A large saw blade is fixed to the end of a spindle that works in seawater. It needs a clamping piece on its outer side.

- Blade: 6.35 mm thick, located on an 80 mm pilot that stands 4 mm past it. A 60 mm plug head stands 5 mm higher still.
- Six M12 × 35 bolts on a 122 mm circle, with 2 mm lock washers, screw into a 22 mm thick spindle flange.
- Three 16 mm dowels, pressed into the spindle on the same circle, midway between bolts, carry the torque. They must not work out.
- The diameter may not exceed 160 mm, because the pipe passes close below. A fixed plate stands 34 mm from the blade's face.
- Blades are changed on deck.
- Four a year.

The dowels carry the torque, so this piece only clamps and covers. A flat ring does both: it has holes for the six bolts and none for the dowels, which are shut in behind it.

The outside is 156 mm, inside the room for the pipe, and leaves 10 mm of metal beyond each bolt hole. The bore is 80.6 mm, a loose fit over the pilot, so the blade is centred by the spindle alone.

At 9.5 mm thick, the ring stands just above the plug's head, which ends 9 mm from the blade. The bolts still have 35 − 2 − 9.5 − 6.35 = 17 mm in the flange. Ring, washer and bolt head add up to 19 mm, which clears the fixed plate.

It is laser cut from stainless 316. Paint under a clamped face would creep and be damaged at each blade change.

The part in build123d (millimetres):

```python
"""Blade cap. Clamps the blade, and shuts the dowels in."""

import math
from build123d import *

T10 = 9.53
CLEAR = {6: 6.6, 8: 9, 10: 11, 12: 13.5, 16: 17.5, 20: 22, 24: 25}
HUB_FLANGE = (156, 22)
BLADE_PILOT = 80
BLADE_PCD = 122
BLADE_SCREWS = 6


def polar(r, angle, centre=(0, 0)):
    return centre[0] + r * math.cos(math.radians(angle)), centre[1] + r * math.sin(math.radians(angle))


def ring(pcd, count, start=90, centre=(0, 0)):
    return [polar(pcd / 2, start + 360 * k / count, centre) for k in range(count)]


def holes(d, points):
    with Locations(*[tuple(p) for p in points]):
        Circle(d / 2, mode=Mode.SUBTRACT)


BLADE_BOLTS = ring(BLADE_PCD, BLADE_SCREWS, 0)

with BuildPart() as piece:
    with BuildSketch():
        Circle(HUB_FLANGE[0] / 2)
        holes(BLADE_PILOT + 0.6, [(0, 0)])
        holes(CLEAR[12], BLADE_BOLTS)
    extrude(amount=T10)

result = piece.part
```
